An electrical box on a waterjet machine is folded from 2 mm steel and still open at its upper end. Please design the plate that closes it.

Datum: the middle of the box's back, outside; x across, y toward the lid. The box is 160 mm wide and 74 deep, with inside bend radii of 2 mm. At the front, flanges turn in 20 mm from each side and leave a 120 mm opening. A lid closes this on a foam strip 4 mm wide, which must also have an even seat across your end.

One M32 cable gland passes the plate at x = 24, y = 28. It needs a 32.4 mm hole and pulls lightly with its cables. The box is hosed down and must stay tight. 100 a year.

The plate has to close the end and also finish the frame that the lid's foam seals on. That second job sets the thickness: the foam is 4 mm wide and lies on the plate's front edge, so the plate is 4 mm thick.

Its body is 155.5 x 69.5 mm with 2 mm corners, which fills the inside of the fold but for a narrow gap. At the front a tongue 119.5 mm wide comes forward between the flanges, to y = 74. Its edge is flush with their outer faces, and the weld at its two sides is ground flush as well, so the foam meets no step at the corners.

The fold is 156 x 70 mm inside, and its opening 120 mm wide. A plate of just that size has no gap to the box, and a fold that comes out slightly tight won't take it. So body and tongue are 0.25 mm smaller on each side that meets the box, and the weld bridges the gap.

I use mild steel, which welds to the box all round and takes the same coating. The weld makes the joint tight, with no screws or sealant.

The gland's hole is 32.4 mm. Outline and hole are laser cut in one go, and nothing is bent.

The model, in CadQuery:

```python
"""Box top."""

import cadquery as cq

BOX_W = 160
BOX_D = 74
BOX_T = 2
BOX_FLANGE = 20
BOX_END_T = 4
BOX_END_GAP = 0.25  # a side, so that a tight fold takes the plate; the weld bridges it
GLAND_Z = 28
GLAND_X = 24
glands = [GLAND_X]

plate = (
    cq.Workplane("XY", origin=(0, BOX_D / 2, 0))
    .box(BOX_W - 2 * (BOX_T + BOX_END_GAP), BOX_D - 2 * (BOX_T + BOX_END_GAP), BOX_END_T)
    .edges("|Z")
    .fillet(BOX_T)
)
tongue = cq.Workplane("XY", origin=(0, BOX_D - BOX_T, 0)).box(
    BOX_W - 2 * (BOX_FLANGE + BOX_END_GAP), 2 * BOX_T, BOX_END_T
)
plate = (
    plate.union(tongue)
    .faces(">Z")
    .workplane(origin=(0, 0, 0))
    .pushPoints([(x, GLAND_Z) for x in glands])
    .hole(32.4)
)

result = plate
```
